Three of these friction pads let a model car's acetal spur gear slip on a steel plate when the drive is shocked. They sit in the gear's face in round pockets, 10 mm across and 2 mm deep, centred 13 mm from the shaft's axis, and rub on a flat plate 36 mm in diameter that runs 1 mm from the gear's face. A spring presses the stack with 196 N, and slip should begin near 0.9 N m. The pads must stay in the gear when it is taken off, and stand the heat of repeated slipping. Yearly need: 36.

The torque fixes the friction: 0.9 N m/(196 N × 0.013 m) = 0.35. Phenolic laminate on dry steel gives about that, and it chars rather than melts, where an acetal pad would soften.

Each pad is a plain disc 3 mm thick. Two thirds of it sit in the pocket and 1 mm stands out to reach the plate. At 10.06 mm across it presses into the 10 mm pocket and needs no glue. Its outer edge runs at 18 mm radius, level with the plate's rim, so no unworn step forms on the pad.

A 0.2 mm chamfer on both faces helps it into the pocket and lets it go in either way round. The rubbing face is then about 73 mm², and 65 N on it is 0.9 MPa. The discs are turned from rod and parted off.

The model, in build123d:

```python
"""Slipper pad."""

from functools import cache
from math import radians, sin, tan
from build123d import *

PAD_T = 3
PAD_D = 10
HERE = Location()


def outline(plane, points, radius=0):
    """A face through corners (a, b) or (a, b, radius)."""
    spots, ends, edges = [Vector(p[:2]) for p in points], [], []
    for k, p in enumerate(spots):
        r = points[k][2] if len(points[k]) > 2 else radius
        back, ahead = (spots[k - 1] - p).normalized(), (spots[(k + 1) % len(spots)] - p).normalized()
        half = radians(back.get_angle(ahead)) / 2
        run = r / tan(half)
        ends.append((p + back * run, p + (back + ahead).normalized() * (r / sin(half) - r), p + ahead * run) if r else (p,))
    for before, corner in zip(ends[-1:] + ends, ends):
        edges.append(Edge.make_line(before[-1], corner[0]))
        if len(corner) > 1:
            edges.append(Edge.make_three_point_arc(*corner))
    return plane * Face(Wire(edges))


def turned(profile, axis="z", mode=Mode.ADD, at=HERE):
    """A closed profile of (diameter, place along the axis), revolved."""
    frame = at * {"x": Rot(0, 90, 0), "y": Rot(-90, 0, 0), "z": HERE}[axis]
    section = outline(Plane(frame * Plane.XZ.location), [(p[0] / 2, *p[1:]) for p in profile])
    revolve(section, Axis(frame.position, Plane(frame).z_dir), mode=mode)


def chamfered_bar(d, start, end, edge=0.3):
    return [(d - 2 * edge, start), (d, start + edge), (d, end - edge), (d - 2 * edge, end)]


def bushed(profile, hole):
    with BuildPart() as bush:
        turned([(hole, profile[0][1]), *profile, (hole, profile[-1][1])])
    return bush.part


SLIPPER_PAD = chamfered_bar(PAD_D + 0.06, 0, PAD_T, 0.2)


@cache
def make_slipper_pad():
    return bushed(SLIPPER_PAD, 0)


result = make_slipper_pad()
```
